- Front cross member of a server drive carrier. It joins two side rails, passes 0.5 l/s of air and houses a latch.
- Datum: centre of the rail feet's front plane; x rearward, y left, z up; mm.
- A 0.12 screen lies between this part and the feet. Screws 2.2 x 8 at y -22.4 and 19.4 reach 6 in.
- Screen tips: six, 5.6 wide, pitch 10.2 about y 0, at x -9.9, down to z 6.8. They end five sprung fingers that arch over this part to z 10. The screen's skirt lies under this part from x -9 back, z -7.5 to -7.38.
- Right rail: 2 mm vertical pin at (-7.2, -33), in ears with slots at z ±4.55 to ±6.2, ending at y -35.6.
- Left rail's key: 8.8 high, y 35.1 to 36.8, to x -13.3.
- Button: 7.8 square, collar 8.9, centre y 26.3, collar front x -12.3.
- Catch: 9.2 high, x -8.2 to -0.2, slides 2 along y from 8.4. Its spring, 3.6 across and centred on x -2.3, z 0, pushes off this part at y 17.3.
- Lever: stops at x -11.9 near y 10; its ribs are 8.8 high.
- Light tips: 1.4 x 2.7 at y 33.3, z -1.15 and 2.55.
- V-0; 300,000 a year.

One piece has to be duct, latch housing and frame, so I mould it in PC-ABS V-0, opening front to rear. A side core forms the six wells for the screen's tips and the pin holes.

The duct is ±4.75 mm high at the rear and narrows by 0.6 degrees a side, so it guides the catch and still leaves the tool. Its mouth flares to ±5.25 mm to gather the lever's ribs. The lever's stop face falls away by 0.4 mm toward the pivot, so the lever lands beside its hook.

Roof and floor run on as two lugs into the ears' slots. Their holes are 2.2 mm on the 2 mm pin, so they steady the rail without taking the pin's push first.

The button's bore is 8.1 mm square: the button passes and its 8.9 mm collar does not. Screw pilots are 1.75 mm, 0.8 of the thread. The left boss is square and gives the catch's spring a flat seat.

The part in FreeCAD (millimetres):

```python
"""Bezel."""

import FreeCAD as App
import Part
from FreeCAD import Vector
from math import radians, sin, tan

DRAFT, GUIDE_DRAFT, PLAY, WALL = 1, 0.6, 0.2, 1.4
HALF = 7.5
RAIL_IN = 35.1
FOOT_REACH = 3
SCREW_NEAR = -22.4
SCREW_FAR = 19.4
PIVOT_X = -7.2
PIVOT_Y = -33
PIN_D = 2
GROOVE_Y = -35.6
TONGUE_Y = 36.8
BAR_ZS, BAR_H, BAR_T, PIPE_PLAY = (-1.3, 2.4), 2.7, 1.4, 0.15
DROP = 1.2
LAMP_Y = 33.3
FRONT, SCOOP, LIP, FLANGE = -15.8, -13.7, -11.9, -10.4
FRONT_HALF, FRONT_END, FRONT_EDGE, CORNER_Y, CORNER_R = 6.75, 39.3, 0.5, 37.1, 3.5
SCOOP_YS, NEST_YS, BEZEL_NEAR, BODY_HALF = (17.6, 20.6, 31.2), (13.3, 16), -30.3, 6
HUMP_XS, HUMP_Z, RIB_W, RIB_Z, GUARD_Y = (-8.2, -5), 8.2, 3.6, 7.7, 29.4
WELL_W, WELL_Z, LIP_RELIEF = 6.2, 4.3, 0.4  # wells for the fingers' tips; the lip falls away from the lever toward the pivot
DUCT_HALF, MOUTH_HALF, GUIDE, SHOULDER, CHAMBER_YS = 4.75, 5.25, -8.3, -12.3, (21.6, 31)  # duct and latch rooms
BOSS_D, BOSS_Y, PILOT_D, PILOT_END = 4.4, 17.2, 1.75, -12.6  # screw bosses; the far one is square, and seats the catch's spring
LUG_Y, LUG_EDGE = GROOVE_Y + 0.15, 1.3  # two lugs on the pivot pin
SHEET = 0.12
FINGERS = 5
FINGER_PITCH = 10.2
SPINE_YS = (-27, 10.9)
HOOK_Y = 8.4
BUTTON_Y = sum(CHAMBER_YS) / 2
BUTTON_W = 7.8
BUTTON_R = 2.4
BUTTON_PLAY = 0.15
CATCH_YS = (8.4, 27.5)
COIL_D = 3.6
COIL_X = -2.3
FINGER_YS = [(i - (FINGERS - 1) / 2) * FINGER_PITCH for i in range(FINGERS)]
TAB_YS = [(i - FINGERS / 2) * FINGER_PITCH for i in range(FINGERS + 1)]
LUG = [(FLANGE, LUG_Y + LUG_EDGE), (FLANGE + LUG_EDGE, LUG_Y + 0.1), (-SHEET, LUG_Y)]
PAD_Y = SCREW_FAR - FOOT_REACH


def closed_wire(points, radii):
    """A closed outline through the points, each corner rounded with its radius."""
    corners = []
    for i, (p, r) in enumerate(zip(points, radii)):
        if not r:
            corners.append((p, p, None))
            continue
        u = (points[i - 1] - p).normalize()
        v = (points[(i + 1) % len(points)] - p).normalize()
        half = u.getAngle(v) / 2
        start, end = p + u * (r / tan(half)), p + v * (r / tan(half))
        middle = p + (u + v).normalize() * (r / sin(half) - r)
        corners.append((start, end, Part.Arc(start, middle, end).toShape()))
    edges = []
    for i, (start, end, arc) in enumerate(corners):
        edges.append(Part.LineSegment(corners[i - 1][1], start).toShape())
        if arc:
            edges.append(arc)
    return Part.Wire(edges)


def prism(view, corners, span):
    """An outline in the view "XY" or "XZ", extruded over span. A corner's third number is its radius."""
    length = span[1] - span[0]
    if view == "XY":
        points, way = [Vector(c[0], c[1], span[0]) for c in corners], Vector(0, 0, length)
    else:
        points, way = [Vector(c[0], span[0], c[1]) for c in corners], Vector(0, length, 0)
    radii = [c[2] if len(c) == 3 else 0 for c in corners]
    return Part.Face(closed_wire(points, radii)).extrude(way)


def block(xs, ys, zs, draft=0, r=0):
    """A block with corner radius r. With a draft angle it narrows along X, from the first place given to the second."""
    start, end = xs
    (y1, y2), (z1, z2) = sorted(ys), sorted(zs)

    def section(x, inset):
        points = [
            Vector(x, y1 + inset, z1 + inset),
            Vector(x, y2 - inset, z1 + inset),
            Vector(x, y2 - inset, z2 - inset),
            Vector(x, y1 + inset, z2 - inset),
        ]
        return closed_wire(points, [r - inset if r else 0] * 4)

    if not draft:
        return Part.Face(section(start, 0)).extrude(Vector(end - start, 0, 0))
    tip = section(end, abs(end - start) * tan(radians(draft)))
    return Part.makeLoft([section(start, 0), tip], True, True)


def peg(at, way, d, length, taper=0):
    """A round boss or hole that starts at a point."""
    if not taper:
        return Part.makeCylinder(d / 2, length, Vector(*at), Vector(*way))
    return Part.makeCone(d / 2, d / 2 - length * tan(radians(taper)), length, Vector(*at), Vector(*way))


def round_front(part):
    """Rounds the edges of the top and bottom of the bezel, but for the near end and the rear."""
    edges = []
    for e in part.Edges:
        c = e.CenterOfMass
        if abs(c.z) > FRONT_HALF / 2 and c.x < FLANGE - 0.01 and c.y > BEZEL_NEAR + 0.01:
            edges.append(e)
    return part.makeFillet(FRONT_EDGE, edges)


def about(middle, width):
    return middle - width / 2, middle + width / 2


back, side, (near, far) = -SHEET, RAIL_IN - PLAY, CHAMBER_YS

scoop = [(FRONT, SCOOP_YS[2] + 0.3, 0.5), (SCOOP, SCOOP_YS[2], 1), (SCOOP, SCOOP_YS[1], 2), (FRONT, SCOOP_YS[0], 1)]
nest = [(FRONT, NEST_YS[1], 1), (LIP, NEST_YS[0], 1.2), (LIP, HOOK_Y), (LIP + LIP_RELIEF, BEZEL_NEAR)]
cap = prism("XY", [(FLANGE, BEZEL_NEAR), (FLANGE, FRONT_END), (FRONT, CORNER_Y, CORNER_R), *scoop, *nest], (-HALF, HALF))
cap = cap.common(block((FLANGE, FRONT), about(0, 100), (-FRONT_HALF, FRONT_HALF), DRAFT))
cap = round_front(cap)

# Five stop the fingers while their tips are still above the duct, and two guard the shield's ends. All carry its skirt.
ribs = []
for y, width, top in [(y, RIB_W, RIB_Z) for y in FINGER_YS] + [(y, WALL, HUMP_Z + 1) for y in (-GUARD_Y, GUARD_Y)]:
    ribs.append(block((FLANGE, back), about(y, width), (SHEET - HALF, top), DRAFT))
hump = [(FLANGE, FRONT_HALF), (HUMP_XS[0], HUMP_Z), (HUMP_XS[1], HUMP_Z - 0.1, 8), (back, FRONT_HALF)]
hump = prism("XZ", [*hump, (back, -FRONT_HALF), (back - 1, -HALF), (FLANGE, -HALF)], (-side, side))
ribs = Part.makeCompound(ribs).common(hump)

# Roof and floor run on as two lugs into the ears of the pivot rail, where the pin passes through them.
part = prism("XY", [*LUG, (back, side - PLAY), (FLANGE, side)], (-HALF, HALF))
part = part.common(block((FLANGE, back), about(0, 100), (-BODY_HALF, BODY_HALF), DRAFT))
part = part.fuse(cap).fuse(ribs)
part = part.cut(peg((PIVOT_X, PIVOT_Y, -HALF), (0, 0, 1), PIN_D + PLAY, 2 * HALF))

# Air duct with its flared mouth, and the core behind the lever's nest
guide_half = DUCT_HALF - (back - GUIDE) * tan(radians(GUIDE_DRAFT))
mouth = [(LIP, MOUTH_HALF), (FLANGE, guide_half), (FLANGE, -guide_half), (LIP, -MOUTH_HALF)]
part = (
    part.cut(block((back, GUIDE), (-FRONT_END, far), (-DUCT_HALF, DUCT_HALF), GUIDE_DRAFT))
    .cut(block((LIP - 1, GUIDE), (-FRONT_END, NEST_YS[0]), (-guide_half - 0.1, guide_half + 0.1), DRAFT))
    .cut(prism("XZ", mouth, (-FRONT_END, SPINE_YS[1] + 0.5)))
    .cut(block((GUIDE, LIP), (NEST_YS[0] + WALL, near - WALL), (-guide_half, guide_half), DRAFT, r=0.5))
)

# Screw bosses. A rib on the far one keeps the catch's spring on its seat; two ribs in the duct stop the catch.
part = (
    part.fuse(block((GUIDE, back), about(SCREW_NEAR, WALL), (-BODY_HALF + 0.5, BODY_HALF - 0.5), DRAFT))
    .fuse(peg((back, SCREW_NEAR, 0), (-1, 0, 0), BOSS_D, back - GUIDE, -DRAFT))
    .fuse(block((LIP, back), (BOSS_Y, near + 0.5), about(0, BOSS_D + PLAY), GUIDE_DRAFT, r=0.4))
    .fuse(block((LIP, COIL_X - COIL_D / 2 - PLAY), (PAD_Y, BOSS_Y + 0.5), about(0, WALL), DRAFT))
)
for y, end in ((SCREW_NEAR, GUIDE), (SCREW_FAR, PILOT_END)):
    part = part.cut(peg((back, y, 0), (-1, 0, 0), PILOT_D, back - end, GUIDE_DRAFT))
for way in (1, -1):
    stop_zs = (way * (DUCT_HALF - 1.2), way * MOUTH_HALF)
    part = part.fuse(block((GUIDE, back), (CATCH_YS[0] - 1, CATCH_YS[0] + 0.08), stop_zs, GUIDE_DRAFT))
for y in TAB_YS:
    part = part.cut(block((FLANGE, HUMP_XS[0]), about(y, WELL_W), (WELL_Z, HALF)))

# The button's guide, and the room for the light pipe and the rail's tongue
bore = BUTTON_W + 2 * BUTTON_PLAY
part = (
    part.cut(block((back, SHOULDER), (near, far), (-DUCT_HALF, DUCT_HALF), GUIDE_DRAFT))
    .cut(block((SHOULDER, SCOOP), about(BUTTON_Y, bore), about(0, bore), r=BUTTON_R + BUTTON_PLAY))
    .cut(block((back, SCOOP), (far + WALL - PLAY, TONGUE_Y + 0.3), (-DUCT_HALF, DUCT_HALF), DRAFT, r=0.5))
)
for z in BAR_ZS:
    bar_zs = about(z + BAR_H / 2 - DROP, BAR_H + 2 * PIPE_PLAY)
    part = part.cut(block((SCOOP, FRONT), about(LAMP_Y, BAR_T + 2 * PIPE_PLAY), bar_zs))

result = part.removeSplitter()
Part.show(result)
```
